This is the lower half of a closed, greased gearbox that turns a cleaning pad. Origin: output axis, on the face the case stands on; z up, mm.

- Output shaft bush: 13 outside, 10 long, flange 16 across resting at z = 2. It must reach down through a 17.4 hole in the plate below, sealed by a 17 x 1.5 O-ring.
- Gear pins: 3 x 20, at (-13.0, -23.6) and (6, -32), from z = 1 up. The lower thrust faces of their gears are at z = 5.5, with 0.2 end play below; the first gear's teeth reach down round its boss to z = 2.5.
- Motor: axis along x at y = -46, z = 8; face at x = 21.2; boss 10 across, 2.4 high; two M2.5 holes 16 apart, level. Its shaft has 0.3 end float and arrives with worm and bearing fitted.
- Bearing: 7 across, 3 wide, middle at x = -3.1; thrust 26 N both ways.
- Screw posts below: (10, 31), (-31, -3), (-22, -47).

A lid closes it from above, with its roof at z = 17.6; it holds the upper ends of shaft and pins, and the upper half of the bearing. Peak output 2 N m, 100 N at the last mesh. 100,000 a year.

What matters here is that shaft, pins and motor keep their distances under 100 N of tooth force, so I choose glass-filled nylon and put every lower seat in one moulding.

The base is a 2 mm plate with three ears for the screw posts. A nose 17 mm across goes down through the hole, carries the bush and centres the O-ring. The pins are pressed into 2.97 mm holes in bosses that end 0.2 mm under the gears' thrust faces.

The motor comes with worm and bearing already on its shaft, and the bearing must lie between two lips, so they can't be threaded in from the end. Its 2.4 mm wall therefore has a seat that is open above, and the bearing lies in a half saddle; all three drop in together. The saddle's lips leave the bearing 0.06 mm of end play, less than the motor's 0.3, so the bearing takes the thrust. One slide in the mould forms the motor's face and screw holes. Three bosses take the lid's screws.

The model, in CadQuery:

```python
"""Gear case. It stands on z = 31 here, so heights are 31 more than in the brief; x and y are the same."""

import math
import cadquery as cq


def tan(angle):
    return math.tan(math.radians(angle))


def polar(r, angle):
    return r * math.cos(math.radians(angle)), r * math.sin(math.radians(angle))


COVER_Z = 29
COVER_T = 2
BOSS_R, HARD_PILOT_R, CLEAR_R = 3, 1.22, 1.6   # for 2.9 thread-forming screws; the wider pilot is for filled nylon
WORM_M, WORM_R, WHEEL_TEETH = 0.7, 4.2, 28
MID_M, MID_PINION, MID_TEETH = 0.8, 13, 39
OUT_M, OUT_PINION, OUT_TEETH = 1, 14, 40
WHEEL_AT = (6, -32)
WORM_Y, WORM_Z = WHEEL_AT[1] - WORM_R - WORM_M * WHEEL_TEETH / 2, 39
WORM_X = 0
WORM_NOSE_L = 1.6
MOTOR_X = 21.2
MOTOR_HOLES = 16
BEARING_R = 3.5
BEARING_W = 3
BEARING_PLAY = 0.06
BEARING_X = WORM_X - WORM_NOSE_L - BEARING_W / 2
SADDLE_L, SADDLE_W, SADDLE_LIP_R = 5.5, 10, 2.7
MOTOR_PILOT_R, MOTOR_WALL, MOTOR_WALL_W = 5, 2.4, 22
OUT_CENTRES, MID_CENTRES = OUT_M * (OUT_TEETH + OUT_PINION) / 2, MID_M * (MID_TEETH + MID_PINION) / 2
WHEEL_REACH = math.hypot(*WHEEL_AT)
MID_ANGLE = math.degrees(math.atan2(WHEEL_AT[1], WHEEL_AT[0])
                         - math.acos((WHEEL_REACH**2 + OUT_CENTRES**2 - MID_CENTRES**2) / (2 * WHEEL_REACH * OUT_CENTRES)))
MID_AT = polar(OUT_CENTRES, MID_ANGLE)
CASE_Z = COVER_Z + COVER_T
CASE_FLOOR_Z, CASE_ROOF_Z, CASE_T = CASE_Z + 2, 48.6, 1.8
CASE_ROOMS = [((0, 0), 21.6), (MID_AT, 17), (WHEEL_AT, 11.4)]
CASE_SCREWS, CASE_BOSS_Z = [polar(26.8, 150), polar(26.8, 35), (-12.5, -45.4)], 40
MOUNTS = [(10, 31), (-31, -3), (-22, -47)]
NOSE_R, NOSE_Z = 8.5, 24
WHEEL_W, END_PLAY = 5, 0.2
WHEEL_Z = WORM_Z - WHEEL_W / 2               # lower thrust face of the gears on both pins; their bosses end END_PLAY lower
PIN_R = 1.5
PIN_Z = 32
PIN_BOSS_R = 2.9
PIN_PRESS_R = PIN_R - 0.015
SHAFT_R = 5
LOWER_BUSH = (SHAFT_R, 6.5, 8, 10)
PRESS = 0.04                                 # on the radius; the bush is also shut in, between its seat and the gear on the output shaft


def post(r, root, tip, draft=1):
    """A boss or cored hole of radius r at its tip, wider toward its root by the draft."""
    height = abs(tip - root)
    cone = cq.Solid.makeCone(r + height * tan(draft), r, height,
                             cq.Vector(0, 0, root), cq.Vector(0, 0, math.copysign(1, tip - root)))
    return cq.Workplane(obj=cone)


def bore(r, mouth, floor, lead_in=0.4):
    """A straight hole with a chamfer at its mouth."""
    hole = cq.Workplane("XY", origin=(0, 0, mouth)).circle(r).extrude(floor - mouth)
    return hole.union(post(r, mouth, mouth + math.copysign(lead_in, floor - mouth), 45))


def pilot(mouth, floor, r):
    """The cored hole of a 2.9 thread-forming screw."""
    hole = post(r - 0.08, mouth, floor, 0.55)
    return hole.union(post(r - 0.08, mouth, mouth + math.copysign(0.5, floor - mouth), 45))


def rib(x, y, length, width, root, tip, draft=0.7):
    """A rib or pocket along x of these sizes at its tip, wider toward its root by the draft."""
    height = abs(tip - root)
    more = height * tan(draft)
    return (
        cq.Workplane("XY")
        .wedge(length + 2 * more, height, width + 2 * more, more, more, length + more, width + more)
        .rotate((0, 0, 0), (1, 0, 0), 90 if tip > root else -90)
        .translate((x, y, (root + tip) / 2))
    )


MOTOR_FACE = cq.Plane(origin=(MOTOR_X, WORM_Y, WORM_Z), xDir=(0, 1, 0), normal=(-1, 0, 0))
TUNNEL_X = BEARING_X - SADDLE_L / 2 - 1.5
seat = MOTOR_PILOT_R + 0.06

floor = cq.Sketch()
for at, r in CASE_ROOMS + [(at, 2.7) for at in CASE_SCREWS]:
    floor = floor.push([at]).circle(r + CASE_T + 0.5).reset()
floor = (
    floor.push([((TUNNEL_X - 2.3 + MOTOR_X) / 2, WORM_Y)])
    .rect(MOTOR_X - TUNNEL_X + 2.3, MOTOR_WALL_W + 5)
    .reset()
)
for x, y in MOUNTS:
    floor = (
        floor.push([(x * 0.75, y * 0.75)])
        .slot(math.hypot(x, y) / 2, 8, math.degrees(math.atan2(y, x)))
        .reset()
    )
case = (
    cq.Workplane("XY", origin=(0, 0, CASE_Z))
    .placeSketch(floor.clean())
    .extrude(CASE_FLOOR_Z - CASE_Z)
)

# The motor's wall: its outer face is square, and its seat is open above, so that motor, worm and bearing drop in as one.
foot_t, top_t = MOTOR_WALL + 0.08, MOTOR_WALL - 0.1
wall = (
    cq.Workplane("XY", origin=(MOTOR_X, WORM_Y, CASE_FLOOR_Z))
    .moveTo(-foot_t / 2, 0)
    .rect(foot_t, MOTOR_WALL_W + 0.4)
    .workplane(offset=CASE_ROOF_Z - 0.2 - CASE_FLOOR_Z)
    .moveTo(-top_t / 2, 0)
    .rect(top_t, MOTOR_WALL_W)
    .loft(ruled=True)
)
motor_holes = (
    cq.Workplane(MOTOR_FACE)
    .circle(seat)
    .pushPoints([(-MOTOR_HOLES / 2, 0), (MOTOR_HOLES / 2, 0)])
    .circle(1.4)
    .extrude(MOTOR_WALL + 0.3)
)
case = (
    case.union(wall)
    .cut(motor_holes)
    .cut(rib(MOTOR_X, WORM_Y, 3 * MOTOR_WALL, 2 * seat, CASE_ROOF_Z, WORM_Z, 2))
)

# Half of the bearing's seat, with a lip at each face of the outer ring.
bearing = cq.Workplane("YZ", origin=(BEARING_X, WORM_Y, WORM_Z))
case = (
    case.union(rib(BEARING_X, WORM_Y, SADDLE_L, SADDLE_W, CASE_FLOOR_Z, WORM_Z))
    .cut(rib(BEARING_X, WORM_Y, BEARING_W + BEARING_PLAY, 2 * BEARING_R, WORM_Z, WORM_Z - 0.3, 45))
    .cut(bearing.circle(BEARING_R).extrude((BEARING_W + BEARING_PLAY) / 2, both=True))
)
lip = (
    cq.Workplane("YZ", origin=(BEARING_X, WORM_Y, WORM_Z))
    .circle(SADDLE_LIP_R)
    .extrude(BEARING_W / 2 + 2, both=True)
)
case = case.cut(lip).cut(
    rib(BEARING_X, WORM_Y, SADDLE_L - 2.8, SADDLE_W - 3, CASE_Z, WORM_Z - BEARING_R - 1.8)
)

case = case.union(post(NOSE_R - 0.1, CASE_Z, NOSE_Z, 0.8))
case = case.cut(bore(LOWER_BUSH[1] - PRESS, CASE_FLOOR_Z, NOSE_Z))

for x, y in (MID_AT, WHEEL_AT):
    case = case.union(post(PIN_BOSS_R, CASE_FLOOR_Z, WHEEL_Z - END_PLAY).translate((x, y, 0)))
    case = case.cut(bore(PIN_PRESS_R, WHEEL_Z - END_PLAY, PIN_Z, 0.3).translate((x, y, 0)))

for x, y in CASE_SCREWS:
    case = case.union(post(BOSS_R - 0.1, CASE_FLOOR_Z, CASE_BOSS_Z).translate((x, y, 0)))
    case = case.cut(pilot(CASE_BOSS_Z, CASE_Z, HARD_PILOT_R).translate((x, y, 0)))

case = case.cut(
    cq.Workplane("XY", origin=(0, 0, CASE_Z))
    .pushPoints(MOUNTS)
    .circle(CLEAR_R)
    .extrude(CASE_FLOOR_Z - CASE_Z)
)

result = case
```
